Needed: the long side wall of a low battery cart, 100 a year, the same piece for left and right. Heights are from the floor, x from the cart's middle, depths inward from the wall's outer face.

- Deck plate: top at 445, edge 30 deep. The wall must cover that edge and leave a rim for loose deck sheets, which start 40 deep and end at height 450.
- Floor pan: underside at 53, edge 6 deep; it needs a ledge to lie on.
- Rounded lower corners join at x = ±890, from height 50 to 237.
- Above 237, slanted corner walls meet the wall at x = ±838.
- One side takes a hatch of 634 × 205, the other a recessed operator's panel in an equal opening. Its middle is at x = 0, height 256.5, with 2 mm of gap all round.
- People brush past the top edge. Rain and knocks are normal.

One sheet can be wall, rim and ledge at once if its edges are formed. I use 3 mm S235, laser cut, then rolled and folded, and welded to the frame.

The top edge is rolled to an outer radius of 30 mm, so nobody meets a sharp edge. It runs on to 38 mm from the outer face, overlaps the deck plate by 8 mm and ends at height 448, 2 mm below the top of the deck sheets. The bottom edge is folded in by 30 mm at height 50; the floor pan lies on it, and the fold stiffens the skirt.

The lower part is 1,780 mm long, up to the rounded corners. Above height 237 it is cut back to x = ±838, and the cut follows the slanted corner round the rolled edge. The 638 × 209 opening serves hatch and panel alike, so one blank does for both sides.

The part in CadQuery (millimetres):

```python
"""Side skin."""

import math
import cadquery as cq

LENGTH = 2000
HEIGHT = 450
SKIRT = 50  # floor gap
SKIN = 3  # skins, pockets, hatch and panels; also their inner bend radius
EDGE_R = 30  # rolled top edge
RIM = 38  # from the wall to the deck recess
HEM = 30  # return flange under the skirt
CORNER_R = 110
CORNER_CUT = 162  # the upper corners are cut off this far along each wall
SHELF_Z = 240
SHEET_T = 5
HATCH_W, HATCH_H, HATCH_Z, HATCH_GAP = 634, 205, 154, 2
DECK_TOP = HEIGHT - SHEET_T
RIM_TOP = DECK_TOP + SKIN
LEDGE_Z = SHELF_Z - SKIN  # top of the walls under a shelf
SIDE_OPENING = (HATCH_W + 2 * HATCH_GAP, HATCH_H + 2 * HATCH_GAP, HATCH_Z + HATCH_H / 2)  # width, height, middle


def polar(radius, angle):
    return radius * math.cos(math.radians(angle)), radius * math.sin(math.radians(angle))


length = LENGTH
opening = SIDE_OPENING

inner, low, high = EDGE_R - SKIN, length / 2 - CORNER_R, length / 2 - CORNER_CUT
spring_line = RIM_TOP - EDGE_R
wall = (
    cq.Workplane("YZ", origin=(-low, 0, 0))
    .moveTo(RIM, RIM_TOP)
    .lineTo(EDGE_R, RIM_TOP)
    .tangentArcPoint((0, spring_line), relative=False)
    .lineTo(0, SKIRT + 2 * SKIN)
    .tangentArcPoint((2 * SKIN, SKIRT), relative=False)
    .lineTo(HEM, SKIRT)
    .lineTo(HEM, SKIRT + SKIN)
    .lineTo(2 * SKIN, SKIRT + SKIN)
    .tangentArcPoint((SKIN, SKIRT + 2 * SKIN), relative=False)
    .lineTo(SKIN, spring_line)
    .tangentArcPoint((EDGE_R, RIM_TOP - SKIN), relative=False)
    .lineTo(RIM, RIM_TOP - SKIN)
    .close()
    .extrude(2 * low)
)

for side in (-1, 1):
    wall = wall.cut(
        cq.Workplane("XY")
        .box(100, 4 * RIM, spring_line - LEDGE_Z)
        .translate((side * (high + 50), 0, (LEDGE_Z + spring_line) / 2))
    )
    wall = wall.cut(
        cq.Workplane("XY")
        .box(100, 4 * RIM, EDGE_R + 10)
        .translate((side * (high + inner + 50), 0, spring_line + EDGE_R / 2))
    )
    mitre = []  # the cut follows the pocket's plane round the rolled edge, square to the sheet
    for angle in range(0, 91, 15):
        c, s = polar(1, angle)
        x = side * (high + inner * (1 - c))
        far = side * (low + 5)
        corners = [(x, inner - 2), (far, inner - 2), (far, EDGE_R + 2), (x, EDGE_R + 2)]
        mitre.append(
            cq.Wire.makePolygon(
                [cq.Vector(u, EDGE_R - r * c, spring_line + r * s) for u, r in corners], close=True
            )
        )
    wall = wall.cut(cq.Workplane(obj=cq.Solid.makeLoft(mitre)))

hatch_opening = (
    cq.Workplane("XY")
    .box(opening[0], 4 * SKIN, opening[1])
    .edges("|Y")
    .fillet(2)
    .translate((0, 0, opening[2]))
)

result = wall.cut(hatch_opening)
```
